We need a lug for each corner of the rover's steel tub. It holds the end panel and, through it, one foot of the bumper.

Measure from the outer face of the side wall and from the tub's underside. The wall is 3 mm mild steel, flat and upright, and the lug stands out from it at a right angle. The lug's front face is 2 mm beyond the wall's end, and the end panel's foam seal is squeezed into that gap. Two M6 screws come in along the tub, 36 mm out from the wall, at heights of 43 and 79 mm. After foot and panel, 8 mm of each screw is left for the lug. Nobody can hold a nut behind it.

When the rover pushes a wall with one end of its bumper, the foot presses on the lug with 1.1 kN, centred 26 mm out from the side wall. It gets wet and dusty. 160 a year.

The screws need a thread in the lug itself, and the lug needs a sound joint to a mild steel wall. So it is S235 plate, laser cut, tapped M6 and welded on by its long edge.

I make it 8 mm thick, which uses all the screw that is left: 1.3 diameters of thread. It is 45 mm wide, which leaves 9 mm from the screws' centres to the outer edge. It is 89 mm high, from the tub's underside to 10 mm above the upper screw.

The height also gives a long weld. The push bends the plate about that edge: 1,100 N × 26 mm = 28,600 Nmm. The section there is 89 × 8²/6 = 949 mm³, so the stress is 30 MPa against a yield of 235 MPa.

The weak place is the wall, which has to take the same moment with 3 mm. Over the lug's height its section is 89 × 3²/6 = 134 mm³, so the stress is 214 MPa. That holds, but with only a tenth to spare: a harder knock bends the wall before the lug.

Only 6 mm of the lug's thickness lies on the wall. It needs a weld along both faces, as the push would tear open a single one behind. The front bead is 2 mm, in the step at the wall's end, and must not stand proud of the lug's face. It is pulled with 28,600 / 6 = 4,800 N, which is 38 MPa on its throat of 1.4 mm.

The two outer corners are rounded to 5 mm. The lug is powder coated together with the tub.

The part in FreeCAD (millimetres):

```python
"""Wall lug, drawn flat. x runs outward from the rover's middle, with the wall's outer face at 100;
y is the height above the ground, with the tub's underside at 139; z = 0 is the middle of the plate's thickness."""

import FreeCAD as App
import Part
from FreeCAD import Vector

TUB_X = 100
TUB_Z = 139
PANEL_X = 145
EAR_TOP, EAR_T = 228, 8  # the lugs on the walls that the end panels are screwed to
BUMPER_BOLTS = [(136, 182), (136, 218)]


def make_wall_lug():
    lug = Part.makeBox(PANEL_X - TUB_X, EAR_TOP - TUB_Z, EAR_T, Vector(TUB_X, TUB_Z, -EAR_T / 2))
    corners = [e for e in lug.Edges
               if abs(e.CenterOfMass.x - PANEL_X) < 0.01 and abs(e.CenterOfMass.z) < 0.01]
    lug = lug.makeFillet(5, corners)
    for x, y in BUMPER_BOLTS:
        lug = lug.cut(Part.makeCylinder(3, EAR_T + 2, Vector(x, y, -EAR_T / 2 - 1)))
    return lug


result = make_wall_lug()
Part.show(result)
```
